Each of a circuit breaker's four terminals needs a moving clamp that an M6 × 1 screw, tightened to 3 N·m, draws forward to squeeze a 25 to 50 mm² copper cable or a busbar pin against a fixed plate; that makes 800,000 a year, for indoor use. From the screw's axis and the plate's back face, the plate is 10.8 mm wide and 2.5 mm thick, the open clamp leaves 11 × 11 mm behind it, the screw's head starts 18.7 mm forward, and the clamp travels at least 9 mm, letting no cable in behind it for the first 6 mm. The case pocket stops it turning, with walls 4.9 mm from the axis along the cable and 7.8 mm across it and a floor 13.15 mm back, and towards the cable entry a well 9.4 mm wide, from 5.3 to 9.3 mm off the axis, goes 17.2 mm back.

At 3 N·m the screw pulls with about 3 / (0.2 × 0.006) = 2.5 kN, and the thread in the clamp has to take it. The cage is 2 mm DC01 steel, blanked, wrapped into a closed frame and tapped, then case hardened against thread wear and zinc plated. In front, the strip laps over itself, so the thread runs through 4 mm of steel, or four turns; a single lap would give two. The frame is 11.1 mm wide inside, which passes the plate with 0.15 mm a side, and 15.1 mm outside, so the pocket guides it and stops it turning. Its length along the cable is 9.4 mm in a 9.8 mm pocket. An apron 9 mm wide hangs from the floor's edge on the cable side. It ends 17.1 mm behind the plate's face, and the cable opening begins at 11 mm, so it bars the space behind the floor for the first 6.1 mm of travel.

The model, in OpenSCAD:

```openscad
// Cage. The origin is on the screw's axis, at the inner face of the front laps: 3.05 mm forward
// of the plate's back face when the clamp is open. y points forward, z towards the cable entry.

$fn = 96;

SCREW_D = 6;
BAR_T = 2.5;
BAR_Y = 20.75;
BAR_BACK = BAR_Y - BAR_T / 2;
BAR_FRONT = BAR_Y + BAR_T / 2;
MOUTH_H = 11;
CAGE_T = 2;
CAGE_R = 1;
CAGE_L = 9.4;
CAGE_X = 6.55;
APRON_W = 9;
APRON_L = 5.1;
CAGE_Y = BAR_FRONT + 0.55;
PLIES = [1, 3.05];
CAGE_BACK = BAR_BACK - MOUTH_H - CAGE_T / 2 - CAGE_Y;
CAGE_PATH = [
    [4.7, PLIES[0]], [-CAGE_X, PLIES[0]], [-CAGE_X, CAGE_BACK],
    [CAGE_X, CAGE_BACK], [CAGE_X, PLIES[1]], [-5.5, PLIES[1]]
];

THREAD_L = PLIES[1] + CAGE_T / 2;
APRON_AT = CAGE_L / 2 + CAGE_R + CAGE_T / 2;
APRON_PATH = [[0, CAGE_BACK], [APRON_AT, CAGE_BACK], [APRON_AT, CAGE_BACK - APRON_L]];

eps = 0.01;

function heading(p, q) = atan2(q[1] - p[1], q[0] - p[0]);
function left(a) = [-sin(a), cos(a)];

// One side of a path with corners of radius r, at a distance to its left.
function side(path, r, distance) =
    let (last = len(path) - 1, steps = ceil($fn / 4))
    [
        path[0] + distance * left(heading(path[0], path[1])),
        for (i = [1 : last - 1])
            let (
                a = heading(path[i - 1], path[i]),
                b = heading(path[i], path[i + 1]),
                turn = (b - a + 540) % 360 - 180,
                bend = sign(turn) * r,
                centre = path[i] - r * tan(abs(turn) / 2) * [cos(a), sin(a)] + bend * left(a)
            )
            for (k = [0 : steps])
                centre - (bend - distance) * left(a + turn * k / steps),
        path[last] + distance * left(heading(path[last - 1], path[last]))
    ];

// The edge view of a strip that is bent along a path, with inner radius r.
module band(path, t, r) {
    one = side(path, r + t / 2, t / 2);
    other = side(path, r + t / 2, -t / 2);
    polygon(concat(one, [for (i = [len(other) - 1 : -1 : 0]) other[i]]));
}

difference() {
    union() {
        linear_extrude(CAGE_L, center = true)
            band(CAGE_PATH, CAGE_T, CAGE_R);
        rotate([0, -90, 0])
            linear_extrude(APRON_W, center = true)
                band(APRON_PATH, CAGE_T, CAGE_R);
    }
    rotate([90, 0, 0])
        cylinder(h = 2 * (THREAD_L + eps), d = SCREW_D, center = true);
}
```
